The outer skin of an indoor photo kiosk: roof, both sides and the lower corners. Datum: the centre of the body.
- Front and back edge frames, 600 wide and 800 high outside with 55 mm corners, join it along both edges. Their shoulders stand 348 mm apart, and each has a tongue that starts 2.1 mm in from the outside.
- A floor plate, 480 wide and centred, closes the underside.
- In the right side a printer tray passes out behind a 298 x 190 mm cover with 3.5 mm corners. The cover is centred in the depth, 234 mm below the datum, with 1 mm free all round.
- The side walls carry about 10 kg of shelves and screen. A 200 mm bar under the roof brings in a level pull of 710 N.
- Guests touch the opening's edge. The booth is carried often, so weight counts.
- 100 a year.

The skin has to meet two frames all round and stay light. I make it as one strip of 5052-H32 aluminium, laser cut with its opening and then rolled at four corners. One strip leaves no seam in the roof or sides.

The frames' tongues leave 2.1 mm, so the sheet is 2 mm with 0.1 mm for fit-up. Flat, the strip is about 2,219 x 348 mm. It weighs 3.8 kg; steel of that gauge would weigh over 11 kg.

The two ends stop 240 mm from the middle of the underside. The lower corners end at 245 mm, so 5 mm of flat sheet remains at each seam, and the floor butts against a straight edge out of sight.

The opening is 300 x 192 mm, which gives the cover its 1 mm. Its corners have a 2 mm radius, inside the cover's 3.5 mm. After cutting, the edge that hands touch is broken by grinding.

The part in CadQuery (millimetres):

```python
"""Band. Roof and sides in one strip, about the body's middle."""

import cadquery as cq

SHEET = 2
FOOT_T = 6
FOOT_PLATE_T = 5
PAD_H = 4
LEG_FREE = 230
FOOT_TOP = PAD_H + FOOT_PLATE_T + FOOT_T
WIDTH, HEIGHT, DEPTH, CORNER_R = 600, 800, 360, 55
RIM_FACE = 6
FLOOR_W = 480  # the band's seams lie in the underside
BOTTOM = FOOT_TOP + LEG_FREE
MIDDLE = BOTTOM + HEIGHT / 2
WALL = WIDTH / 2 - SHEET
BAND_D = DEPTH - 2 * RIM_FACE
BAY = (300, 192)
BAY_R = 2
BAY_Z = BOTTOM + 166


def outline(inset):
    """The body's front outline, drawn in by inset."""
    return (
        cq.Sketch()
        .rect(WIDTH - 2 * inset, HEIGHT - 2 * inset)
        .vertices()
        .fillet(CORNER_R - inset)
        .reset()
    )


inside = cq.Workplane("XZ").placeSketch(outline(SHEET)).extrude(BAND_D / 2, both=True)
floor = cq.Workplane("XY").box(FLOOR_W, BAND_D, 4 * SHEET).translate((0, 0, -HEIGHT / 2))
bay = (
    cq.Workplane("XY")
    .box(SHEET, *BAY, centered=(False, True, True))
    .edges("|X")
    .fillet(BAY_R)
    .translate((WALL, 0, BAY_Z - MIDDLE))
)

band = (
    cq.Workplane("XZ")
    .placeSketch(outline(0))
    .extrude(BAND_D / 2, both=True)
    .cut(inside)
    .cut(floor)
    .cut(bay)
)

result = band
```
